A bench-top gel camera cabinet needs a front cover that frames its door and drawer, hides the camera's mast and carries the keypad. Positions are (x from the centreline, z above the bench), with depths forward of the steel front plate it lies on.

- Door: z 268 to 650, sides bowed at radius 950, 196 from centre at z 380; central strip's top 65 forward. Drawer: z 106 to 266, half width 232 at its foot and 258 at z 249, lower edge 37 forward. Both have 2° of draft. Gaps 2 to 3 mm, measured at the plate.
- Plate threads: M4 at (±238, 240) and (±166, 570), out of sight when shut. The cover leaves clear what lies on the plate: foam seals, out to x ±205 for z 111 to 252 and x -133 to 149 for z 284 to 634, the door's hinge feet, out to x -160, and a 25 mm magnet at (173, 479). It also leaves clear two 10 mm holes in the plate for the interlock's bolts: the door's at (176, 400), with a 26 mm foam ring round it, and the drawer's at (217, 220).
- Mast: 20 forward; half width 58 at z 660, 28 at z 945. Wings 1.2 thick run out from it along the plate, with a screw each near (±115, 775).
- Keypad: centred near (222, 470), 33 forward, turned 8.5° to the right. Thirteen 3.5 mm buttons and nine 3 mm lamps reach through to a film.
- Limits: 700 wide, 1,100 high, 80 forward.
- Mains nearby; wiped with water and 70% ethanol; 10 to 40 °C.
- 1,500 a year.

The cover is about 600 x 885 mm, and 1,500 a year would not repay an injection tool of that size. I vacuum form it in flame-retardant ABS with a 3 mm wall, then rout the openings.

Forming sets the shape. Every raised level has 2° of draft, and outside edges are rounded by 6 or 7 mm so that the sheet is not drawn thin over a sharp corner. The sill stands 37 mm forward, level with the drawer's edge, and the tower's foot 65 mm, level with the door's strip. The tower's hollow takes the mast. Door and drawer are drafted too, so the gaps widen forward: to about 4 mm at the sill and 6 mm at the tower's foot, where the rounded edges begin.

Round the doorway a flat 3 mm floor lies on the steel plate. Its four 4.5 mm screw holes sit behind the door and drawer, so no screw shows when they are shut.

The keypad has its own sloped recess. Its 7 mm holes leave 1.75 mm round each button, so a button cannot rub while the film flexes. The lamp holes are 3.3 mm.

As drawn, the cover has nothing to hold the keypad's board, and its tower stands free for 387 mm above the top screws. Before it is fitted, it needs four ABS bosses, 10 mm across and 5.5 mm high, bonded behind the keypad for the board's 2.2 mm screws, and a 20 x 14 x 8 mm ABS block bonded inside each shoulder for a 3.5 mm screw through the mast's wing.

The part in build123d (millimetres):

```python
"""Front shell, drawn as it lies in its mould: x from the centreline, y up from the bench (the brief's z), z forward of the steel plate."""

import math
from build123d import *

CUT = Mode.SUBTRACT
SIDES = (1, -1)
WALL = 3
DRAFT = 2
CROWN_ACROSS, CROWN_UP, CROWN_AT = 1500, 5000, 430  # every face is crowned both ways
BODY = 48
CHEEK = 53
DOOR = 65
SPINE = 70
EDGE = 7
SILL_EDGE = 6
CORNER = 12
SHUT = 2  # gap round door and drawer
TOP = 957
DOOR_LOW, DOOR_HIGH, DRAWER_LOW = 268, 650, 106
(DOOR_HALF, DOOR_WAIST, DOOR_R), (SPINE_HALF, SPINE_WAIST, SPINE_R) = (196, 380, 950), (79, 390, 3500)  # bowed edges: half width, where, radius
ARCH = DOOR_HIGH + SHUT
FLANK = (222, 50), (290, 430)  # the lower side wall
BULGE, SHOULDER = ((288, 330), (305, 432), (204, 661)), ((197, ARCH + 1), (137, 759), (48, 886))
KEYPAD_AT = (222, 470, 33)
KEYPAD_TILT = (-0.5, 8.5, 0)
KEYPAD = [(-14, -122, 3), (37, -122, 3), (47, -25, 30), (-15, 138, 3), (-42, 138, 3), (-19, 10)]
BUTTON_HOLE = 7
LED_WINDOW = 3.3
LAMP_KEYS = [(u, 82 - 20 * k) for k, u in enumerate((-12, -8, -5, -2, 0))]
LENS_KEYS = [(u, -34 - 20 * k) for k in range(4) for u in (-3, 17)]
BUTTONS = [(u + 2, v) for u, v in LAMP_KEYS + LENS_KEYS]
LEDS = [(-33, 127), (-30, 114), *[(u - 9, v) for u, v in LAMP_KEYS], *[(u - 5.5, v) for u, v in LENS_KEYS[-2:]]]


def door_x(z):
    return DOOR_HALF - DOOR_R + math.sqrt(DOOR_R**2 - (z - DOOR_WAIST) ** 2)


def spine_x(z):
    return SPINE_HALF - SPINE_R + math.sqrt(SPINE_R**2 - (z - SPINE_WAIST) ** 2)


def flank_x(z, line=FLANK):
    (x0, z0), (x1, z1) = line
    return x0 + (x1 - x0) * (z - z0) / (z1 - z0)


def curve(edge, z0, z1, r0=CORNER, r1=CORNER, off=0):
    return [(edge(z0) + off, z0, r0), (edge((z0 + z1) / 2) + off, (z0 + z1) / 2), (edge(z1) + off, z1, r1)]


def hand(points, side):
    return [(side * p[0], *p[1:]) for p in points]


def both(half):
    return half + hand(half, -1)[::-1]


def outline(points, grow=0):
    """A face through corners (x, y, radius); a point without a radius is the middle of an arc."""
    if sum(p[0] * q[1] - p[1] * q[0] for p, q in zip(points, points[1:] + points[:1])) < 0:
        points = points[:1] + points[:0:-1]
    ring = points + points[:1]
    wire = Wire([Edge.make_line(p[:2], q[:2]) if len(q) == 3 else Edge.make_three_point_arc(p[:2], q, ring[k + 2][:2])
                 for k, (p, q) in enumerate(zip(ring, ring[1:])) if len(p) == 3])
    face = Face(wire.offset_2d(grow, Kind.INTERSECTION) if grow else wire)
    for x, y, r in (p for p in points if len(p) == 3 and p[2]):
        face = face.fillet_2d(r + grow, [face.vertices().sort_by_distance((x, y, 0))[0]])
    return face


def slab(points, z0, z1, plane=Plane.XY, grow=0):
    return Solid.extrude(plane.offset(z0) * outline(points, grow), plane.z_dir * (z1 - z0))


def holes(places, d, long=16):
    return [p * Solid.make_cylinder(d / 2, long, Plane.XY.offset(-long / 2)) for p in places]


FRONT_SIDE = Location(Plane.XZ)
KEYPAD_PLANE = Location(KEYPAD_AT, KEYPAD_TILT)
SHOULDERS = both([(*SHOULDER[0], 10), SHOULDER[1], (*SHOULDER[2], 14)])
FRONT_LEVELS = [  # outline, height, edge radius, and whether it stands on both sides
    (both(curve(spine_x, ARCH, TOP, 13, 13)), SPINE, EDGE),  # tower
    (both([(door_x(ARCH) + 2, ARCH + 0.5, CORNER), (133, 712), (93, 770, 14)]), DOOR, EDGE),
    (SHOULDERS, BODY, EDGE),
    (both([(flank_x(76) - 3, 76, 11), (flank_x(DRAWER_LOW), DRAWER_LOW - SHUT, 11)]), BODY, SILL_EDGE),  # sill
    ([(*BULGE[0], CORNER), (*BULGE[1], 150), (*BULGE[2], CORNER), *curve(door_x, BULGE[2][1], BULGE[0][1], off=SHUT)], CHEEK, EDGE, True),
    ([(flank_x(251), 251, CORNER), (flank_x(370), 370, CORNER), *curve(door_x, 370, DOOR_LOW, off=SHUT + 1)], BODY, EDGE, True)]
FRONT_OPENING = both([(223, 108, 6), (223, 254, 4), (184, 262, 4), (193, 380, 100), (184, 510, 4), (153, 545, 4), (153, 645, 4)])


def swept(section, height):
    """A section swept up the product along the crown."""
    axis = Axis((0, 0, height - CROWN_UP), (1, 0, 0))
    return Pos(0, CROWN_AT, 0) * Solid.revolve(Plane.XZ * outline(section), 16, axis).rotate(axis, -8)


def level(points, height, edge, inset):
    """One raised level of a cover: drafted, crowned and rounded. An inset of WALL gives its inside."""
    radius, reach = CROWN_ACROSS - inset, 400
    shoulder = height - CROWN_ACROSS + math.sqrt(radius**2 - reach**2)
    with BuildPart() as part:
        extrude(outline(points, -inset), amount=height + 1, taper=DRAFT)
        add(swept([(reach, -99, 0), (reach, shoulder, 0), (0, height - inset), (-reach, shoulder, 0), (-reach, -99, 0)], height), mode=Mode.INTERSECT)
        fillet(faces().filter_by(GeomType.TORUS).edges(), edge - inset)
    return part.part


def relief(levels, inset):
    with BuildPart() as part:
        for points, height, edge, *paired in levels:
            one = level(points, height, edge, inset)
            add([one, one.mirror(Plane.YZ)] if paired else one)
    return part.part


def front_form(inset):
    with BuildPart() as part:
        add(relief(FRONT_LEVELS, inset))
        floor = outline(KEYPAD, 0.5 + 0.22 * inset)
        add(KEYPAD_PLANE * Pos(0, 0, -inset) * Solid.make_loft([floor.outer_wire(), Pos(0, 0, 6) * floor.outer_wire().offset_2d(13)], True), mode=CUT)
    return part.part


def front_trim():
    """The narrow lip that is left round the front shell."""
    with BuildSketch() as lip:
        add([outline(hand(one[0], s), 2.5) for one in FRONT_LEVELS for s in SIDES[:len(one) - 2]])
        add(outline(both([(flank_x(90), 90, 0), (flank_x(300), 300, 0), (190, 660, 0)])))
        wire = lip.faces()[0].outer_wire()
    return Face(wire.offset_2d(4).offset_2d(-4))


P = PLACES = {name: [Pos()] for name in ("Plinth", "Socket panel", "Deck", "Front plate", "Right wall", "Left wall", "Roof", "Back plate", "Slider guide", "Mast", "Camera arm",
                                         "Camera channel", "Door plate", "Tray", "Drawer plate", "Cover", "Reflector", "UV glass", "Glass frame", "Glass pad", "Glass joint",
                                         "Sill rail", "Jamb plate", "Stay", "Stay bracket", "Front bead", "Rear bead", "Floor bead")}

with BuildPart() as shell:
    extrude(front_trim(), amount=WALL, dir=(0, 0, 1))
    add(front_form(0))
    add(front_form(WALL), mode=CUT)
    add(slab(FRONT_OPENING, 0, WALL), mode=CUT)
    add(holes([FRONT_SIDE.inverse() * p for p in PLACES["Shell screw"]], 4.5), mode=CUT)
    add(holes([KEYPAD_PLANE * Pos(p) for p in BUTTONS], BUTTON_HOLE, 8) + holes([KEYPAD_PLANE * Pos(p) for p in LEDS], LED_WINDOW, 8), mode=CUT)

result = shell.part
```
